- Seat for a gantry's flat running rail, under a welded box beam 140 mm wide. Datum: the beam's outer face.
- Two rails end to end, each 2,600 long, 150 wide and 20 mm thick, reach from 70 mm inboard to 80 mm outboard.
- Each rail has M10 screws in two rows: 7 at 400 mm pitch, 50 mm inboard, and 13 at 200 mm pitch, 15 mm outboard. Three 10 mm dowels lie in the outer row. The screws reach 16 mm past the rail.
- Rollers run on the outer 24 mm of the rail, above and below; safety hooks reach 34 mm in over its top.
- Up to 7 kN at each of two roller blocks.
- The rail must lie flat although the frame is welded.
- 40 a year.

A box beam is never flat enough after welding, so the rail gets a seat that can be ground afterwards. I use S235 flat bar, 5,200 mm long and 115 mm wide, sawn and welded under the beam. It is ground to 17.5 mm, drilled and reamed on the finished frame.

The pad runs from 80 mm inboard to 35 mm outboard of the beam's face. Outboard, it supports the rail close to the rollers: 45 mm of rail overhangs, where the bare beam would leave 80. The hooks still clear its edge by 11 mm, and the outer screws sit 20 mm from it.

At 17.5 mm the pad holds the full 16 mm of M10 thread. It has 40 tapped holes and six reamed ones.

The model, in CadQuery:

```python
"""Rail pad. y = 0 is the middle of the beam: its outer face lies at y = -70, and outboard is -y. z = 0 is the ground underside, against which the rail is screwed; the beam is on top."""

import cadquery as cq

TRACK_GAUGE = 450
PAD_T = 17.5
PAD_L = 5200
RAIL_PAD_U = (440, 555)
RAIL_SCREW_U, RAIL_PITCH, RAIL_DOWEL_X = (470, 535), 200, (-1260, 100, 1260)
RAIL_L = PAD_L / 2


def row(count, pitch, middle=0.0):
    return [middle + (k - (count - 1) / 2) * pitch for k in range(count)]


RAIL_PLACES = [(x, TRACK_GAUGE - u) for u, xs in zip(RAIL_SCREW_U, (row(7, 2 * RAIL_PITCH), row(13, RAIL_PITCH))) for x in xs]
RAIL_DOWELS = [(x, TRACK_GAUGE - RAIL_SCREW_U[1]) for x in RAIL_DOWEL_X]

# M10 threads, at their full diameter, and reamed 10 mm dowel holes, all through
RAIL_PAD_HOLES = [(middle + x, y) for middle in row(2, RAIL_L) for x, y in RAIL_PLACES + RAIL_DOWELS]
edges = RAIL_PAD_U

result = (
    cq.Workplane("XY")
    .box(PAD_L, edges[1] - edges[0], PAD_T, centered=(True, True, False))
    .translate((0, TRACK_GAUGE - sum(edges) / 2, 0))
    .pushPoints(RAIL_PAD_HOLES)
    .circle(10 / 2)
    .cutBlind(PAD_T)
)
```
